Design the tank body of an HO coal tender: riveted sides, raised coal bunker, low rear deck, at most 38 mm wide, 50,000 a year, pressed by hands with up to 40 N. From mid-length of its foot, x rearward, it drops over a floor rim 95.3 × 31.5 mm, 1.2 high, and is held by 2 × 6 mm screws through the 1.2 mm floor at x −13 and 11.9, inside 5.4 mm holes in a 3 mm plate. The deck carries a coal lid 52.8 × 31.2 mm centred at x −12.8, handrail feet of 0.9 mm at x 20.7, 33.7 and 46.7, y ±14.4, and a lamp peg 4 × 2 mm at x 44. Pegs of 1 mm enter both end walls, x ±49, at y ±14.8, heights 2.5, 11.5 and 20.5, and the rear wall at y −11.8 and −7.2, heights 4.1 and 18.9.

Fine rivets on the sides and rear, and peg holes in both ends, decide the process: ABS, injection moulded, with a slide for each wall and a core from below. Walls are 1.1 mm at the foot and thicken upward with 1° of draft inside.

The foot opening is 95.8 × 31.8 mm, so the floor's rim locates it. Two 4.4 mm posts run down from the deck to the floor, through the plate's holes, and help carry a press on the deck. Each has a 1.6 mm pilot for the screw, and is cored wider from above to avoid a thick section. Both open under the coal, where nobody sees them.

The bunker sides rise 6.8 mm above the deck and hide the lid's edge; two bulkheads place it lengthways. Peg and post holes are 0.1 mm over size for cement. The ladder's lower pair are slots 1.4 mm tall, so small errors in peg spacing don't stop it going in.

The model, in CadQuery:

```python
"""Shell."""

import math
import cadquery as cq

WALL = 1.2
DRAFT = 1
PLAY = 0.1
WIDTH = 34
RIVET_D, RIVET_SUNK, RIVET_PITCH = 0.5, 0.05, 1.05
TANK_L, TANK_H, CORNER_R, RIM_WALL = 98, 22.5, 1, 1.1
BUNKER_H, BUNKER_FOOT, BUNKER_TOP, BUNKER_R = 29.3, (-44.8, 21.5), (-41.6, 15), 1.5
BEAD_W, BEAD_T = 0.7, 0.2
PLATFORM_L, PLATFORM_Z, TREAD_Z, TREAD_OUT, TREAD_T = 5, (1.2, 10.4), 3.9, 0.9, 0.7
PLATFORM_W, BULKHEAD_X, BULKHEAD_H = 24, (-40, 14.4), 6
HATCH_X, HATCH, HATCH_H, DOOR = 35, (8, 17), 1.6, (11, 8)
ROW_LOW, ROW_MID, ROW_FRONT, ROW_TOP, ROW_END = 1.2, 11.6, 20.7, 21.6, 47.8
SEAM_FRONT, SEAM_BUNKER, SEAM_FIRST, SEAM_PITCH, SEAM_REAR, SEAM_GAP, ZIGZAG = -44.7, -34, -29.4, 19, 47, 1, 1.3
SCREW_X, POST_D, POST_CORE_D, PILOT_D, PILOT_L = (-13, 11.9), 4.4, 2.2, 1.6, 5.5
GRAB_Y = 14.8
GRAB_Z = 11.5
GRAB_L = 18
PEG_D = 1
GLUE_GAP = 0.1
PEG_HOLE = PEG_D + GLUE_GAP
LADDER_Y = -9.5
LADDER_W = 4.6
LADDER_PEGS = 14.8
LAMP_PEG_X = 44
LAMP_PEG = (4, 2)
STANCHION_X = 20.7
STANCHION_PITCH = 13
STANCHION_Y = 14.4
FOOT_D = 0.9
SIDES = (-1, 1)


def symmetric(*points):
    """A polygon from its right half."""
    return [*points, *[(-x, y) for x, y in points[::-1] if x]]


def row(start, end, pitch=RIVET_PITCH):
    gaps = round(math.dist(start, end) / pitch)
    return [tuple(a + (b - a) * k / gaps for a, b in zip(start, end)) for k in range(gaps + 1)]


def side_rivets(spots):
    """Rivet heads on both sides; where rows cross, the first keeps its rivet."""
    kept = []
    for spot in spots:
        if all(math.dist(spot, other) > 1.2 * RIVET_D for other in kept):
            kept.append(spot)
    return [(x, side * (WIDTH / 2 - RIVET_SUNK), z) for x, z in kept for side in SIDES]


def shell_rivets():
    low, high = ROW_LOW + RIVET_PITCH, ROW_TOP - RIVET_PITCH
    seams = [SEAM_FIRST + k * SEAM_PITCH for k in range(4)]
    spots = row((-ROW_END, ROW_LOW), (ROW_END, ROW_LOW)) + row((SEAM_BUNKER, ROW_TOP), (ROW_END, ROW_TOP))
    spots += row((-ROW_END, ROW_FRONT), (SEAM_BUNKER, ROW_FRONT)) + row((SEAM_BUNKER, ROW_TOP), (SEAM_BUNKER, BUNKER_H - ROW_LOW))
    spots += row((SEAM_FRONT, low), (SEAM_FRONT, ROW_FRONT - RIVET_PITCH))
    for x in seams:  # double rows, staggered
        spots += row((x, low), (x, high)) + row((x + SEAM_GAP, low - RIVET_PITCH / 2), (x + SEAM_GAP, high - RIVET_PITCH / 2))
    spots += row((-ROW_END, ROW_MID), (seams[1], ROW_MID)) + row((seams[1], ROW_MID), (seams[2], high))  # coal floor and slope sheet
    spots += row((SEAM_REAR, low), (SEAM_REAR, high), ZIGZAG)
    for x in (SEAM_REAR - SEAM_GAP / 2, SEAM_REAR + SEAM_GAP / 2):
        spots += row((x, low + ZIGZAG / 2), (x, high - ZIGZAG / 2), ZIGZAG)
    rear = [(TANK_L / 2 - RIVET_SUNK, y, z) for level in (ROW_LOW, ROW_TOP) for y, z in row((1.5 - GRAB_Y, level), (GRAB_Y - 1.5, level))]
    return side_rivets(spots) + rear


def stanchion_spots():
    return [(STANCHION_X + k * STANCHION_PITCH, side * STANCHION_Y) for side in SIDES for k in range(3)]


def shell_room():
    """The space inside the tank, the platform and the hatch."""
    floor = cq.Sketch().rect(TANK_L - 2 * RIM_WALL, WIDTH - 2 * RIM_WALL).vertices().fillet(0.8).reset()
    tank = (
        cq.Workplane("XY")
        .placeSketch(floor)
        .extrude(TANK_H - WALL, taper=DRAFT)
        .faces(">Z").edges().fillet(0.3)
    )
    hatch = (
        cq.Workplane("XY", origin=(HATCH_X, 0, TANK_H - WALL))
        .slot2D(HATCH[1] - 2 * WALL, HATCH[0] - 2 * WALL, 90)
        .extrude(HATCH_H, taper=3 * DRAFT)
    )
    platform = (
        cq.Workplane("XY", origin=(-TANK_L / 2 - (PLATFORM_L - WALL) / 2, 0, PLATFORM_Z[0]))
        .rect(PLATFORM_L - WALL, PLATFORM_W - 2 * WALL)
        .extrude(PLATFORM_Z[1] - PLATFORM_Z[0] - WALL, taper=DRAFT)
    )
    return tank.union(hatch).union(platform)


end, side_y = TANK_L / 2, WIDTH / 2
profile = (
    cq.Sketch()
    .polygon([(-end, 0), (end, 0), (end, TANK_H), (BUNKER_FOOT[1], TANK_H), (BUNKER_TOP[1], BUNKER_H),
              (BUNKER_TOP[0], BUNKER_H), (BUNKER_FOOT[0], TANK_H), (-end, TANK_H), (-end, 0)])
    .vertices("not(<X or >X)")
    .fillet(BUNKER_R)
    .reset()
)

# along the bunker's edge
bead_l = end - CORNER_R + BUNKER_FOOT[1]
bead_profile = (
    profile.copy()
    .reset()
    .wires()
    .offset(-BEAD_W, mode="s")
    .reset()
    .push([(CORNER_R + PLAY - end + bead_l / 2, TANK_H - 1 + BUNKER_H / 2)])
    .rect(bead_l, BUNKER_H, mode="i")
    .reset()
)
bead = (
    cq.Workplane("XZ", origin=(0, -side_y, 0))
    .placeSketch(bead_profile)
    .extrude(BEAD_T)
    .faces("<Y").edges().fillet(BEAD_T - 0.05)
)

shell = (
    cq.Workplane("XZ", origin=(0, side_y, 0))
    .placeSketch(profile)
    .extrude(WIDTH)
    .edges("|Z").fillet(CORNER_R)
)

# the bunker, between its side boards
shell = shell.cut(
    cq.Workplane("YZ")
    .polyline(symmetric((side_y - WALL, TANK_H), (side_y - WALL + 0.2, BUNKER_H + 1)))
    .close()
    .extrude(end, both=True)
)
for x in BULKHEAD_X:
    shell = shell.union(
        cq.Workplane("XZ", origin=(x, 0, TANK_H))
        .polyline(symmetric((WALL / 2, 0), (WALL / 2 - 0.12, BULKHEAD_H)))
        .close()
        .extrude(side_y - WALL / 2, both=True)
    )
shell = shell.union(bead).union(bead.mirror("XZ"))

# water hatch and its lid
shell = shell.union(
    cq.Workplane("XY", origin=(HATCH_X, 0, TANK_H))
    .slot2D(HATCH[1], HATCH[0], 90)
    .extrude(HATCH_H, taper=3 * DRAFT)
)
shell = shell.union(
    cq.Workplane("XY", origin=(HATCH_X, 0, TANK_H + HATCH_H))
    .slot2D(HATCH[1] - WALL, HATCH[0] - WALL, 90)
    .extrude(0.3)
)

# fireman's platform
shell = shell.union(
    cq.Workplane("ZY", origin=(-end, 0, sum(PLATFORM_Z) / 2))
    .rect(PLATFORM_Z[1] - PLATFORM_Z[0], PLATFORM_W)
    .extrude(PLATFORM_L, taper=DRAFT)
    .faces("<X").edges("<Z").fillet(1)
)
shell = shell.union(
    cq.Workplane("XY", origin=(-end - PLATFORM_L, 0, TREAD_Z)).box(2 * TREAD_OUT, PLATFORM_W - 2, TREAD_T)
)

# coal doors
shell = shell.union(
    cq.Workplane("XY", origin=(-end, 0, PLATFORM_Z[1] + 1))
    .pushPoints([(0, side * DOOR[0] / 4) for side in SIDES])
    .box(0.6, DOOR[0] / 2 - 0.5, DOOR[1], centered=(True, True, False))
)
shell = shell.cut(shell_room())

# screw posts, which pass through the weight and stand on the floor
screws = cq.Workplane("XY").pushPoints([(x, 0) for x in SCREW_X])
flare = math.tan(math.radians(DRAFT))
post_h = TANK_H - WALL
post = cq.Solid.makeCone(POST_D / 2, POST_D / 2 + post_h * flare, post_h)
core = cq.Solid.makeCone(POST_CORE_D / 2, POST_CORE_D / 2 + TANK_H * flare, TANK_H, cq.Vector(0, 0, PILOT_L))
shell = shell.union(screws.eachpoint(post)).cut(screws.eachpoint(core))
shell = shell.cut(
    cq.Workplane("XY").pushPoints([(x, 0) for x in SCREW_X]).circle(PILOT_D / 2).extrude(TANK_H)
)

shell = shell.cut(
    cq.Workplane("XY", origin=(0, 0, TANK_H - WALL))
    .pushPoints(stanchion_spots())
    .circle((FOOT_D + GLUE_GAP) / 2)
    .extrude(WALL)
)
shell = shell.cut(
    cq.Workplane("XY", origin=(LAMP_PEG_X, 0, TANK_H - WALL))
    .box(LAMP_PEG[0] + GLUE_GAP, LAMP_PEG[1] + GLUE_GAP, WALL, centered=(True, True, False))
)

pegs = [(side * GRAB_Y, GRAB_Z + k * GRAB_L / 2) for side in SIDES for k in (-1, 0, 1)]
stiles = [LADDER_Y + side * LADDER_W / 2 for side in SIDES]
ladder_pegs = [(y, GRAB_Z + LADDER_PEGS / 2) for y in stiles]
for x, spots in ((-end, pegs), (end, pegs + ladder_pegs)):
    shell = shell.cut(
        cq.Workplane("YZ", origin=(x - 1.7, 0, 0)).pushPoints(spots).circle(PEG_HOLE / 2).extrude(3.4)
    )

# slots for the ladder's lower pegs
shell = shell.cut(
    cq.Workplane("YZ", origin=(end - 1.7, 0, 0))
    .pushPoints([(y, GRAB_Z - LADDER_PEGS / 2) for y in stiles])
    .slot2D(PEG_HOLE + 3 * PLAY, PEG_HOLE, 90)
    .extrude(1.7)
)

# room for the coal's gate mark
shell = shell.cut(
    cq.Workplane("XY", origin=(BULKHEAD_X[0] + WALL / 2, 0, TANK_H - 0.5))
    .box(2, 5, 0.5, centered=(False, True, False))
)

rivet = cq.Workplane("XY").sphere(RIVET_D / 2).rotate((0, 0, 0), (0, 0, 1), 180).val()
shell = shell.union(cq.Workplane("XY").pushPoints(shell_rivets()).eachpoint(rivet))

result = shell
```
